A coil spring presses each drive wheel of a sweeping robot to the floor, and this piece holds the spring's upper end under a 3 mm steel shelf. The spring is 22 mm outside, of 3 mm wire, and pushes up with 190 N, or 240 N at most. An M6 bolt with its head on top of the shelf comes down through a 6.6 mm hole and along the spring's axis; it must stand firm and square, since the wheel hangs from its lower end with 80 N when the machine is lifted. Floor dust reaches the place; 400 pieces a year.

Two jobs meet on one axis: centring the spring and fixing the bolt. One turned piece does both. Its bore is threaded M6, so it is also the nut that clamps the bolt to the shelf, and no separate nut has to fit inside the coils. A piece that is round all over would give a spanner no hold while the bolt is tightened, so the spigot has two flats over its whole length. They are 12.9 mm across, for a 13 mm spanner. The bolt is tightened before the spring goes on, since the coils then cover the flats.

A flange of 24 x 2 mm covers the 22 mm spring and passes its push straight into the shelf. Below it a 15 mm spigot enters the spring's 16 mm inside with 0.5 mm round its curved sides. The flats leave two thirds of the round, and the spring can shift toward them by 0.6 mm at most. The last millimetre is chamfered, so the coils find their way on.

The piece is 12 mm high. That gives twelve turns of thread and a long guide for the bolt. Free-cutting steel suits the turning, the threading and the milling of the flats, and zinc protects it near the floor.

The model, in CadQuery:

```python
"""Spring seat. It is also the nut that clamps the M6 bolt to the shelf."""

import cadquery as cq

SPRING_D = 22
SEAT_T = 2
SEAT_D, SEAT_SPIGOT, SEAT_THREAD, SEAT_H = SPRING_D + 2, 15, 6, 12
SEAT_FLATS = 12.9  # for a 13 mm spanner

bore, spigot = SEAT_THREAD / 2, SEAT_SPIGOT / 2
seat = (
    cq.Workplane("XZ")
    .polyline([
        (bore, 0),
        (bore, -SEAT_H),
        (spigot - 1, -SEAT_H),
        (spigot, 1 - SEAT_H),
        (spigot, -SEAT_T),
        (SEAT_D / 2, -SEAT_T),
        (SEAT_D / 2, 0),
    ])
    .close()
    .revolve(360, (0, 0, 0), (0, 1, 0))
)

# the spigot's two flats
flats = (
    cq.Workplane("XY", origin=(0, 0, -SEAT_T))
    .pushPoints([(s * (SEAT_FLATS + SEAT_D) / 2, 0) for s in (1, -1)])
    .rect(SEAT_D, SEAT_D)
    .extrude(-SEAT_H)
)

result = seat.cut(flats)
```
